- Job: carries three bristle tufts round the left side brush of a robot vacuum, sweeping dust from skirting boards toward the mouth.
- Datum: the brush's upright axis at floor level; sizes in mm.
- Hard core on the axis: 11 across, from 6 to 15.3 up. Three keys, 1.4 wide, stand out to radius 6.5 between 9 and 12 up.
- Tufts, 120° apart: round roots 2.2 across and 8 long inside the hub. They leave it 25 out and 5.5 up, pointing 14° down, 2.3 to the trailing side of the radius. Bristle tips reach radius 71.
- Robot above: a ring at radius 11.3 to 12.5 comes down to 15.5. Farther out, the underside slopes from 17 up at radius 20 to 10 up at 27.5.
- Motion: 150 rpm, clockwise from above; 0.03 N m, 0.1 at stall.
- It meets chair legs, hair, grit and damp floors.
- 100,000 a year.

The hub must grip a core and three tufts, yet give way when it meets a chair leg. I mould it in TPU directly over the core and the tuft roots, so nothing needs gluing.

The core's keys pass the torque. At stall, 0.1 N m on three keys at about radius 6 is 5.6 N each. Each key stands out about 1.1 over a height of 3, so the TPU sees 1.7 MPa.

The hub is 21 across, which leaves about 5 of soft material round the core. Its top ends at 15.3, 0.2 below the level of the robot's ring, and its lower rim is rounded by 3.

Three arms follow the tufts. They taper from 6.8 wide at the root to 5.2 at the tip, and their outer undersides slope down at the tufts' own 14°. The tip is 4 high, which leaves 1.5 beside each root and about 0.9 above and below it. Its lowest edge stays 3.5 off the floor.

CAD program (CadQuery, mm):

```python
"""Left brush hub."""

import math
import cadquery as cq

DRAFT = 1
HUB_D = 21
ARM_R = 25
ARM_OFFSET = 2.3
TUFT_Z, TUFT_TILT = 5.5, 14             # at the arm's tip; left straight, a tuft would end 6 below the floor

core = (
    cq.Workplane("XY", origin=(0, 0, 6))
    .circle(11 / 2)
    .extrude(15.3 - 6, taper=DRAFT)
)
keys = (  # keys for the soft hub
    cq.Workplane("XY", origin=(0, 0, 9))
    .polarArray(5.25, 0, 360, 3)
    .rect(2.5, 1.4)
    .extrude(3)
)

tilt = math.radians(TUFT_TILT)
tuft_root = (
    cq.Workplane(cq.Plane(origin=(ARM_R, 0, 0), xDir=(0, 1, 0), normal=(math.cos(tilt), 0, -math.sin(tilt))))
    .workplane(offset=-8)
    .circle(2.2 / 2)
    .extrude(10)
)

r = HUB_D / 2
arm_side = (
    cq.Workplane("XZ")
    .polyline([(4, 2.1), (ARM_R - 8, 0), (ARM_R, -2), (ARM_R, 2), (ARM_R - 7, 4.3), (r - 1, 7.1), (4, 7.1)])
    .close()
    .extrude(4, both=True)
)
arm = (
    cq.Workplane("XY", origin=(0, 0, -3))
    .polyline([(4, -3.4), (ARM_R - 5, -3), (ARM_R, -2.6), (ARM_R, 2.6), (ARM_R - 5, 3), (4, 3.4)])
    .close()
    .extrude(11)
    .edges("|Z and >X")
    .fillet(0.8)
    .intersect(arm_side)
    .cut(tuft_root)
    .translate((0, ARM_OFFSET, TUFT_Z))
)

hub = (
    cq.Workplane("XZ")
    .polyline([(4, 15.3), (r - 0.1, 15.3), (r, 11.8), (r, 8.6), (6, 6.2), (4, 6.2)])
    .close()
    .revolve(360, (0, 0, 0), (0, 1, 0))
    .edges(cq.selectors.BoxSelector((-r, -r, 8.5), (r, r, 8.7)))
    .fillet(3)
)
for a in (0, 120, 240):
    hub = hub.union(arm.rotate((0, 0, 0), (0, 0, 1), a))

result = hub.cut(core.union(keys))
```
